Background: a crawler's camera lift is driven through a friction clutch, so that a blow slips it and spares the motor. This gear is the clutch's driven disc. Positions run along the shaft from the outer face of the clutch hub's flange.

- Hub: flange 23 in diameter, 0 to 2; sleeve 16 in diameter beyond it.
- Friction linings, 16 to 23 in diameter, at 2 to 3 and at 7 to 8. They grip the gear from both sides.
- Pinion: module 0.8, 19 teeth, toothed from 0 to 7, with its axis 22.8 away.
- The clutch slips at 4 N m. The gear must then turn freely on the sleeve, and run true.
- Slow, intermittent turning in dry air.
- 200 needed a year.

The centre distance of 22.8 with a 19-tooth pinion of module 0.8 asks for 38 teeth, which halves the speed.

The linings leave 4 mm for a web, but the pinion offers 7 mm of tooth. So I keep the teeth 7 wide and recess one side, 24 across and 3 deep. The hub's flange and its lining sit inside that recess, and the clutch gets no longer. A rim of 2.2 mm remains under the tooth roots, more than a tooth's height.

At the slip torque the teeth carry 4,000 / 15.2 = 263 N, about 125 MPa at the root, which 42CrMo4 bears well. The same steel gives the linings a hard face.

The bore is 16.04, a close running fit on the sleeve. Bore and recess are turned in one chucking and the teeth hobbed from them, so that the gear runs true while it slips.

The model, in CadQuery:

```python
"""Lift gear. Its web lies between the linings of the clutch, which slips at 4 N m when the lift is struck, or lifted by hand; the worm gearbox of the motor, which drives the pinion, then sees 2 N m of the 2.4 that it bears."""

import math
import cadquery as cq

LEAD_IN = 0.3
GEAR_W = 7
BACKLASH = 0.08
LIFT_MODULE = 0.8
LIFT_GEAR_TEETH = 38
CLUTCH_D = 23
CLUTCH_SLEEVE_D = 16
CLUTCH_FLANGE = 2
LINING_T = 1


def polar(r, degrees):
    return r * math.cos(math.radians(degrees)), r * math.sin(math.radians(degrees))


def tooth_gap(module, teeth, backlash):
    """The gap between two involute teeth of 20 degrees, centred on +x."""
    pitch = module * teeth / 2
    base, root, tip = pitch * math.cos(math.radians(20)), pitch - 1.25 * module, pitch + 1.1 * module

    def flank(r):
        involute = [math.tan(a) - a for a in (math.acos(min(base / r, 1)), math.radians(20))]
        return polar(r, math.degrees(math.pi / 2 / teeth + backlash / 2 / pitch + involute[0] - involute[1]))

    upper = [flank(r) for r in (root, (root + pitch) / 2, pitch, (pitch + tip) / 2, tip)]
    lower = [(x, -y) for x, y in reversed(upper)]
    return (
        cq.Workplane("XY")
        .spline(upper)
        .lineTo(tip + module, upper[-1][1])
        .lineTo(tip + module, lower[0][1])
        .lineTo(*lower[0])
        .spline(lower)
        .close()
        .extrude(GEAR_W)
    )


def spur_teeth(module, teeth):
    """The gaps to cut from a blank."""
    gap = tooth_gap(module, teeth, BACKLASH).val()
    return (
        cq.Workplane("XY")
        .polarArray(0, 180 / teeth, 360, teeth)
        .eachpoint(lambda loc: gap.moved(loc))
    )


tip, way, web = LIFT_MODULE * (LIFT_GEAR_TEETH + 2), CLUTCH_SLEEVE_D + 0.04, CLUTCH_FLANGE + LINING_T
gear = (
    cq.Workplane("XZ")
    .polyline([
        ((CLUTCH_D + 1) / 2, 0),
        (tip / 2, 0),
        (tip / 2, GEAR_W),
        (way / 2, GEAR_W),
        (way / 2, web + LEAD_IN),
        (way / 2 + LEAD_IN, web),
        ((CLUTCH_D + 1) / 2, web),
    ])
    .close()
    .revolve(360, (0, 0, 0), (0, 1, 0))
    .cut(spur_teeth(LIFT_MODULE, LIFT_GEAR_TEETH))
)

result = gear
```
